- Glued behind a 50 mm square circuit board; holds it in a robot's card wall. Pushed in and removed by hand.
- Datum: middle of the board's back; y up, z into the robot; mm.
- Wall: 1.5 thick, front face at z 3.4, window 44 x 44.
- Ten plugs, 7.62 high x 2.54, at x ±16.5, y 0, ±8, ±16, from z 6.3 to 20.3. Outer edges bevelled 0.8. Each must fit one way only, without straining its pins.
- Battery socket 10 x 6.8 at y −15.7; its plug, top at z 12.5, is gripped by finger and thumb.
- Edge sockets: 10.2 x 2.5 at the top, x 0; 9 x 3 at the bottom, x 7; switch, 1.4 high, x −22.6, y 0.
- Other parts: 4.5 high.
- Foil antenna, 18 x 8, at least 12 from the board.
- Room: x ±26, z 20.
- 2,000 a year, cheap tooling, indoors.

Hand removal from thin card calls for springs, so three wings in each side wall catch behind it. Each is 7.5 mm wide and 1 mm thick, with a 1.2 mm barb about 8.3 mm from its root. Passing the window strains it by 1.5 × 1 × 1.2 / 8.3² = 2.6%, or nearer 3% as the barb stiffens its end; ABS takes that. Short ribs, 3.4 mm high, bear on the wall's front.

The cover is 15 mm high, which puts an antenna under its roof 13.8 mm from the board. Round the battery socket the roof steps down to 6.2 mm over a width of 26.4 mm, for finger and thumb.

Two slots guide the plugs from z 9.5 up to the roof and take their side loads. Small ribs enter between the bevels, so a reversed plug won't go in.

It is moulded with 1.2 mm walls and 3° draft outside. The openings round the wings let blades of the core form the barbs' undersides, so the mould needs no slides. Notches in the rim clear the two edge sockets.

The model, in CadQuery:

```python
"""Controller cover. Glued to the back of the board. Its ribs bear on the carton's outside, and six wings spring out behind the wall."""

import math
import cadquery as cq

CARD = 1.5
LAP = 0.1  # play between the back of the card and the barbs
WINDOW = 44
USB_X = -7
STAND_OFF = 3.4  # from the back of the board to the carton
PITCH = 2.54
PORTS, PORT_PITCH, PORT_X = 5, 8, 16.5  # inputs at +x, outputs at -x; upright, so that the plugs lie inside the carton
POWER_Y = -15.7
POWER_W = 10
POWER_D = 6.8
POWER_WALL = 1
COVER, COVER_H, COVER_R, WALL, DRAFT, RIB_DRAFT = WINDOW, 15, 2.5, 1.2, 3, 0.5
INSIDE_R, ROOF_R = WALL / 2, 1.5  # where its walls meet, inside and outside
STEP_H, STEP_X, STEP_Y, STEP_R, STEP_RIM_R = 6.2, 13.2, -3, 2.5, 0.9  # the roof steps down round the battery socket, for finger and thumb
SHROUD_Z, SHROUD_T, SHROUD_PLAY, SHROUD_LEAD = 9.5, 1, 0.15, 0.5  # guides the plugs and bears their side loads; its outer wall leaves the wings room
WINGS, WING_PITCH, WING_W, WING_T, WING_SLOT, WING_ROOM = 3, 11.5, 7.5, 1, 1.1, 2.6  # sprung catches in each side wall
BARB, BARB_W, BARB_H, BARB_LAND, BARB_RISE = 1.2, 7.2, 5, 0.4, 0.3  # 52 mm2 in all lie behind the card
BARB_Z = STAND_OFF + CARD + LAP
FOOT_REACH, FOOT_X = 24.6, 17  # ribs that bear on the carton; at the sides they stand between the wings
RIM_NOTCHES = [(0, 1, 10.8, 2.8), (-USB_X, -1, 9.6, 3.3)]  # x, side, width, height: ultrasonic port, USB socket
PLUG_BEVEL = 0.8


def rounded(width, height, radius, origin=(0, 0, 0)):
    """A rectangle with rounded corners."""
    outline = cq.Workplane("XY", origin=origin).rect(width, height).val()
    return cq.Workplane("XY", origin=origin).add(outline.fillet2D(radius, outline.Vertices())).toPending()


def tapered(outlines, height, taper):
    """Outlines drawn out along z with a draft. Their corners stay sharp where they widen."""
    grow = -abs(height) * math.tan(math.radians(taper))
    solids = []
    for outline in outlines.vals():
        end = outline.offset2D(grow, "intersection")[0].translate(cq.Vector(0, 0, height))
        solids.append(cq.Solid.makeLoft([outline, end]))
    return cq.Workplane(obj=cq.Compound.makeCompound(solids))


def row(count, pitch=PITCH):
    """Places in a row, about its middle."""
    return [(k - (count - 1) / 2) * pitch for k in range(count)]


def cover_side(z):
    """Where the cover's drafted outside lies at a height."""
    return COVER / 2 - z * math.tan(math.radians(DRAFT))


def cover_step(grow):
    """The room over the low part of the roof, open to the lower edge."""
    outline = rounded(2 * (STEP_X + grow), COVER + 2 * grow, STEP_R + grow, (0, STEP_Y - COVER / 2, STEP_H - grow))
    return tapered(outline, COVER_H, -DRAFT).faces("<Z").edges().fillet(WALL / 2 + grow / 2)


def shroud_slot():
    """The slot for a row of plugs. Ribs on its outer side enter between their bevels, so each goes in at one place and one way round."""
    half = PITCH / 2 + SHROUD_PLAY
    end = ((PORTS - 1) * PORT_PITCH + 3 * PITCH) / 2 + SHROUD_PLAY
    tip = half - 0.9 * PLUG_BEVEL
    inner, outer = PORT_PITCH / 2 - 0.3 * PLUG_BEVEL, PORT_PITCH / 2 - 1.2 * PLUG_BEVEL
    points = [(-half, end), (-half, -end), (tip, -end)]
    for y in row(PORTS, PORT_PITCH):
        points += [(tip, y - inner), (half, y - outer), (half, y + outer), (tip, y + inner)]
    points.append((tip, end))
    outline = cq.Workplane("XY", origin=(PORT_X, 0, SHROUD_Z)).polyline(points).close()
    return tapered(outline, COVER_H - SHROUD_Z, -RIB_DRAFT)


def cover_hollow():
    """The room under the roof, round the step and the two shrouds. No two walls meet in a sharp corner."""
    half = PITCH / 2 + SHROUD_PLAY
    x0, x1 = PORT_X - half - WALL, PORT_X + half + SHROUD_T
    shrouds = (
        cq.Workplane("XY", origin=(0, 0, SHROUD_Z))
        .pushPoints([(-(x0 + x1) / 2, 0), ((x0 + x1) / 2, 0)])
        .rect(x1 - x0, COVER)
    )
    upper = cq.selectors.BoxSelector((-COVER, -COVER, SHROUD_Z + WALL), (COVER, COVER, COVER_H))
    between = cq.selectors.BoxSelector((-PORT_X, -COVER, SHROUD_Z + WALL), (PORT_X, COVER, COVER_H))
    lower = cq.selectors.BoxSelector((-PORT_X, -COVER / 2, WALL), (PORT_X, 2 * WALL - COVER / 2, SHROUD_Z - INSIDE_R))
    return (
        rounded(COVER - 2 * WALL, COVER - 2 * WALL, COVER_R - WALL)
        .extrude(COVER_H - WALL, taper=DRAFT)
        .cut(cover_step(WALL))
        .cut(tapered(shrouds, COVER_H, -RIB_DRAFT))
        .edges(between).fillet(INSIDE_R)  # between the shrouds
        .edges(upper - between).fillet(SHROUD_T / 2)  # in the channels behind the wings
        .edges(lower).fillet(INSIDE_R)  # where the step meets the lower wall
    )


def cover_room():
    """The hollow of the cover, with the notches in its rim and the openings round its wings."""
    roof = COVER_H - WALL
    between = (
        cq.Workplane("XY")
        .rect(COVER - 2 * WING_T, COVER)
        .extrude(roof, taper=DRAFT)
        .faces(">Z").edges("|Y").fillet(WING_T / 2)
    )
    wings = cq.Workplane("XY", origin=(0, 0, roof)).rarray(COVER, WING_PITCH, 2, WINGS).rect(COVER / 2, WING_W)
    wings = tapered(wings, BARB_Z - roof, RIB_DRAFT).cut(between)
    room = cover_hollow()
    for x, side, width, height in RIM_NOTCHES:
        notch = (
            cq.Workplane("XY", origin=(x, side * (COVER - WALL) / 2, 0))
            .rect(width, 3 * WALL)
            .extrude(height, taper=DRAFT)
        )
        room = room.union(notch)
    openings = (
        cq.Workplane("XY")
        .rarray(COVER, WING_PITCH, 2, WINGS)
        .rect(2 * WING_ROOM, WING_W + 2 * WING_SLOT)
        .extrude(roof, taper=RIB_DRAFT)
    )
    return room.union(openings).cut(wings)


def cover_outside():
    """The cover before it is hollowed: a drafted block with the step in its roof."""
    rim = cq.selectors.BoxSelector((-STEP_X - WALL, 2 * ROOF_R - COVER / 2, 0), (STEP_X + WALL, 0, 2 * COVER_H))
    return (
        rounded(COVER, COVER, COVER_R)
        .extrude(COVER_H, taper=DRAFT)
        .faces(">Z").edges().fillet(ROOF_R)
        .cut(cover_step(0))
        .faces(">Z").edges(rim).fillet(STEP_RIM_R)
    )


def barb_pair():
    """A ramp of 22 degrees leads in. The catching face rises a little, to clear the card as the wing swings out."""
    tip, top = WINDOW / 2 + BARB, BARB_Z + BARB_H
    return (
        cq.Workplane("XZ")
        .polyline([
            (cover_side(BARB_Z) - WING_T / 2, BARB_Z), (WINDOW / 2, BARB_Z), (tip, BARB_Z + BARB_RISE), (tip - 0.02, BARB_Z + BARB_RISE + BARB_LAND),
            (cover_side(top), top), (cover_side(top) - WING_T / 2, top),
        ])
        .close()
        .extrude(BARB_W / 2, both=True)
        .mirror("YZ", union=True)
    )


side_feet = (
    cq.Workplane("XY")
    .pushPoints([(-FOOT_X, 0), (FOOT_X, 0)])
    .rect(WALL, 2 * FOOT_REACH)
    .extrude(STAND_OFF, taper=1)
)
cross_feet = (
    cq.Workplane("XY")
    .pushPoints([(0, y) for y in row(WINGS + 1, WING_PITCH)])
    .rect(2 * FOOT_REACH, WALL)
    .extrude(STAND_OFF, taper=1)
)
cover = cover_outside().union(side_feet).union(cross_feet).cut(cover_room())

barbs = barb_pair()
for y in row(WINGS, WING_PITCH):
    cover = cover.union(barbs.translate((0, y, 0)))

slot = shroud_slot()
cover = cover.cut(slot).cut(slot.rotate((0, 0, 0), (0, 0, 1), 180))

lead_in = (
    cq.Workplane("XY", origin=(0, 0, COVER_H - SHROUD_LEAD))
    .pushPoints([(-PORT_X, 0), (PORT_X, 0)])
    .rect(PITCH + 3 * SHROUD_PLAY, (PORTS - 1) * PORT_PITCH + 3 * PITCH + 3 * SHROUD_PLAY)
)
cover = cover.cut(tapered(lead_in, SHROUD_LEAD, -30))

# the battery socket stands through the step
socket = rounded(POWER_W + POWER_WALL, POWER_D + POWER_WALL, POWER_WALL / 2, (0, POWER_Y, STEP_H - WALL))
cover = cover.cut(tapered(socket, WALL, -DRAFT))

result = cover
```
